The plastic belly shell of a drone needs holding up near its rim. Small pieces join its sloping inner face to the frame plate above, eight to an aircraft and 480 a year.

Datum: the point where a screw's axis meets the plate's underside.

- The plate is 2.28 mm thick, with a 3.4 mm hole for a 2.9 mm tapping screw put in from above.
- A foam seal runs along under the plate's edge. Its inner side is 10.2 mm outward of the datum.
- The shell's inner face is 25.7 mm below the datum. It rises outward at 57° to the horizontal.
- The shell is ASA, 1.7 mm thick, and must not be pierced.
- At two of the eight places the shell has a vent opening, which reaches up to 3.9 mm outward of the datum.
- Load: a 3 kg shell with its panels, at 8.5 g in a hard landing, shared by eight: about 30 N.
- Damp air, and vibration from the rotors.

The shell may not be pierced, so the piece is bonded to it and screwed to the plate. That makes it a wedge: a flat top against the plate and a face at 57° against the shell, with 0.1 mm left for glue.

It is printed in PA12, which takes a tapping screw directly and needs no tool for so small a piece. The wedge is 16 mm wide and 14 mm deep at the top, where its upright front clears the foam seal by 1.2 mm. Its sloping face is 21 mm long, giving about 340 mm² of bond. At 30 N that is 0.09 MPa. The two pieces at the vents overhang the opening, and only the upper 9.5 mm of their sloping face meets the shell. That leaves about 150 mm² and 0.2 MPa, still little for a glued joint. Only that part gets glue, so that none runs into the vent.

A 2.3 mm pilot hole goes 13 mm down from the top, and a 13 mm screw reaches 10.7 mm into it. The lower end stops in a blunt toe 2.5 mm wide, because a feather edge would break.

The part in build123d (millimetres):

```python
"""Tub clip. A wedge with a blunt toe, bonded to the tub (the belly shell) and screwed to the lower plate.

Drawn at its height and distance out in the aircraft: +x points outward, +z up, and the brief's datum is at (343, 0, 806.72).
"""

import math
from build123d import *

PILOT = 2.3  # for 2.9 tapping screws in nylon
PLATE = 2.28
BOND = 0.1  # glue line
ARM_Z = 853
FRAME_GAP = 88
DECK_Z = ARM_Z - FRAME_GAP / 2  # top of the lower plate
BAND = (400, 360, 520)
BAND_Z = 805
SEAM = 0.6
TUB = [(*BAND, BAND_Z - SEAM), (288, 275, 345, 672), (235, 215, 270, 648)]
TUB_T = 1.7
CLIP_W = 16
TUB_CLIP_OUT = 343
TUB_CLIP_TOE = 2.5


def outline(points, radius=0):
    """A face from its corners; a third number is that corner's radius."""
    if sum(a[0] * b[1] - b[0] * a[1] for a, b in zip(points, [*points[1:], points[0]])) < 0:
        points = points[::-1]
    face = Face(Wire.make_polygon([p[:2] for p in points]))
    radii = {p[:2]: p[2] if len(p) > 2 else radius for p in points}
    for r in set(radii.values()) - {0}:
        face = face.fillet_2d(r, [v for v in face.vertices() if any(q == r and math.dist(p, (v.X, v.Y)) < 1e-6 for p, q in radii.items())])
    return face


def rod(d, z0, z1, mode=Mode.ADD):
    with Locations((0, 0, (z0 + z1) / 2)):
        Cylinder(d / 2, abs(z1 - z0), mode=mode)


def on_skin(rings, thickness, out):
    """The point of a shell's inner face, less the glue line, at that distance on a diagonal facet."""
    (_, d0, _, z0), (_, d1, _, z1) = rings[:2]
    slope = (z1 - z0) / (d0 - d1)
    return out, z0 + slope * (d0 - out) - math.copysign(thickness + BOND, slope) * math.hypot(1, slope)


top, back = DECK_Z - PLATE, TUB_CLIP_OUT - 5
near, toe = (on_skin(TUB, TUB_T, out) for out in (TUB_CLIP_OUT + 9, back + TUB_CLIP_TOE))
with BuildPart() as clip:
    extrude(Plane.XZ * outline([(back, top), (near[0], top), near, toe, (back, toe[1])]), CLIP_W / 2, both=True)
    with Locations((TUB_CLIP_OUT, 0)):
        rod(PILOT, top - 13, top, Mode.SUBTRACT)

result = clip.part
```
